The right front leg of a toy dog hangs on this part, which also rocks it. Places are (rearward, up) from the hip axis; "out" is from the dog's middle plane toward its right.
- Body wall: 9.15 mm bore from 14.4 to 18.9 out, with 12 mm faces.
- Leg: hub face at 19 out, socket to 23.4 with flats 7.4 apart; its 4 mm screw boss starts at 20.4. A 2 × 8 tapping screw comes from inside.
- Crank: 3 mm pin, 9.8 to 12.2 out, circling at 2.5 mm radius about (17.6, 7.2). It must swing the leg 8° each way.
- The rear leg's slotted lever lies at 12.6 to 14.3 out and is to be driven by a 3 mm pin at (17.0, 3.5).
- A battery box lies below -1.3 and ends 12.2 out; only a fin on it, 8.3 to 9.7 rearward, reaches 14.1 out.
- A 4.2 mm peg of the body stands across at (3.1, 8.1), close above flange and lever.
- Loads: 66 N at the crank pin; 90 N sideways on the foot, 35 mm down.
- 100,000 a year, greased.

Pivot, lever and pin are one acetal moulding: it slides in the plastic bore and on the crank pin, and there is no joint to work loose.

A 12 mm flange and a 9 mm journal carry the leg. The well for the screw's head leaves a tube, which sees about 48 MPa if it takes the sideways pull alone. Two flats key the leg, and the screw only clamps it.

The lever leaves the flange in the outer layer and steps in to 10 to 12.3 mm out, so that the rear lever can pass outside it. Its slot is 3.15 mm wide and lies level, so the crank moves the lever only up and down: 2.5 mm at 17.6 mm is 8°. Where the lever leaves the hub, only its outer layer carries the load, 1.7 mm thick. Without a gusset it would be 5 mm deep there, and 66 N at 12.1 mm would give about 113 MPa; acetal yields near 65 MPa. The gusset under it makes the root 8.8 mm deep, which sees about 36 MPa. The lever's lower edge stays above the battery box; the gusset passes 0.4 mm outside the box, and clears its fin by 0.6 mm at full swing. The pin for the rear lever stands on its outer face, chamfered at the end.

The model, in CadQuery:

```python
"""Front right hip stub: x rearward and y up from the hip axis. It is built with z outward and mirrored at the end, so that out is -z.

HIPS, CRANK_AT, LEVER_PIN_AT and the corners of the lever and its gusset are places in the dog's side view; from_hip refers them to the hip axis.
"""

from math import radians, tan
import cadquery as cq

WALL = 1.5  # floor under the screw's head
RIB_DRAFT = 0.7
GAP = 0.15  # between a moulding and its seat
SCREW_D = 2
SCREW_HOLE = 2.3
WELL_BORE = 4.3
HIPS = {"front": (-10.5, 39.5), "rear": (20, 43)}
THROW, LEVER_PIN_AT, LEVER_PIN_D, RUN = 2.5, (6.5, 43), 3, 0.15  # RUN: play of a moulded pivot
FRONT_LEVER = [(-7.5, 39.5), (7.5, 41.2), (13.8, 44), (13.8, 50.6), (4.4, 50.6), (-7.5, 43.2)]  # the lever's corners
FRONT_LEVER_STEP, LEVER_CORNER = (-5, -1.5), 3  # where it steps in over the cell box
LEVER_GUSSET = [(-6.5, 35.1), (-4, 36.5), (-2.5, 40.1), (-6.5, 40.5)]  # deepens the outer layer at the hub; stays clear of the cell box's fin
INNER_LEVER, OUTER_LEVER = (10, 12.3), (12.6, 14.3)
JOURNAL_D, KEY_FLATS, HUB_D, HIP_DRAFT = 9, 7.4, 12, 0.5  # for 90 N sideways on a foot; the hubs' faces keep the leg within 1 degree
HIP_FACE = 14.4
LEG_FACE = 19
KEY_END = 23.4
HIP_SCREW_SEAT = 18.9  # the screw goes from inside through the stub into the outer shell, and holds both shells at the top
CRANK_AT = (7.1, 46.7)
CRANK_PIN_D = 3


def slope(angle):
    return tan(radians(angle))


def level(z):
    return cq.Workplane("XY", origin=(0, 0, z))


def from_hip(end, at):
    return at[0] - HIPS[end][0], at[1] - HIPS[end][1]


def hip_key():
    """The stub's end, with the two flats that drive the leg; z is across."""
    flats = level(LEG_FACE).rect(KEY_FLATS, HUB_D).extrude(KEY_END - LEG_FACE, taper=HIP_DRAFT)
    return level(HIP_FACE).circle(JOURNAL_D / 2).extrude(KEY_END - HIP_FACE, taper=HIP_DRAFT).intersect(flats)


def hip_stub():
    """Flange, journal and key; the screw's well opens inward, the seat of the outer shell's boss outward."""
    floor = HIP_SCREW_SEAT + WALL
    flange = level(OUTER_LEVER[0]).circle(HUB_D / 2).extrude(OUTER_LEVER[1] - OUTER_LEVER[0])
    journal = level(OUTER_LEVER[1]).circle(JOURNAL_D / 2).extrude(LEG_FACE - OUTER_LEVER[1], taper=HIP_DRAFT)

    seat_d = 2 * SCREW_D + GAP
    well_mouth = WELL_BORE / 2 + (HIP_SCREW_SEAT - OUTER_LEVER[0]) * slope(RIB_DRAFT)
    seat_mouth = seat_d / 2 + (KEY_END - floor) * slope(RIB_DRAFT)
    bore = (
        cq.Workplane("XZ")
        .polyline([
            (0, OUTER_LEVER[0]),
            (well_mouth, OUTER_LEVER[0]),
            (WELL_BORE / 2, HIP_SCREW_SEAT),
            (SCREW_HOLE / 2, HIP_SCREW_SEAT),
            (SCREW_HOLE / 2, floor),
            (seat_d / 2, floor),
            (seat_mouth, KEY_END),
            (0, KEY_END),
        ])
        .close()
        .revolve(360, (0, 0, 0), (0, 1, 0))
    )
    # the chamfer at the mouth of the seat
    lead_in = level(KEY_END - 0.4).circle(seat_d / 2 - 0.1).extrude(0.5, taper=-45)

    return (
        hip_key()
        .faces(">Z").edges().chamfer(0.3)
        .union(flange)
        .union(journal)
        .cut(bore)
        .cut(lead_in)
    )


def front_lever(xs, zs):
    """The length xs of the front lever, between two faces."""
    x0, x1 = [x - HIPS["front"][0] for x in xs]
    length = level(zs[0]).center((x0 + x1) / 2, 0).rect(x1 - x0, 40).extrude(zs[1] - zs[0])
    return (
        level(zs[0])
        .polyline([from_hip("front", corner) for corner in FRONT_LEVER])
        .close()
        .extrude(zs[1] - zs[0])
        .edges("|Z and (not <X)")
        .fillet(LEVER_CORNER)
        .intersect(length)
    )


(start, stop), (inner, outer) = FRONT_LEVER_STEP, INNER_LEVER

gusset = (
    level(OUTER_LEVER[0])
    .polyline([from_hip("front", corner) for corner in LEVER_GUSSET])
    .close()
    .extrude(OUTER_LEVER[1] - OUTER_LEVER[0])
)
slot_width = CRANK_PIN_D + RUN
crank_slot = (
    level(inner)
    .pushPoints([from_hip("front", CRANK_AT)])
    .slot2D(2 * THROW + 0.6 + slot_width, slot_width)
    .extrude(outer - inner)
)
pin = (
    level(outer)
    .pushPoints([from_hip("front", LEVER_PIN_AT)])
    .circle(LEVER_PIN_D / 2)
    .extrude(OUTER_LEVER[1] - outer)
    .faces(">Z").edges().chamfer(0.3)
)

stub = (
    hip_stub()
    .union(front_lever((-20, stop), OUTER_LEVER))
    .union(front_lever((start, stop), (outer, OUTER_LEVER[0])))
    .union(front_lever((start, 20), INNER_LEVER))
    .union(gusset)
    .cut(crank_slot)
)
slot_mouth = stub.faces("<Z").val().innerWires()[0].Edges()
stub = stub.newObject(slot_mouth).chamfer(0.4).union(pin)

result = stub.mirror("XY")
```
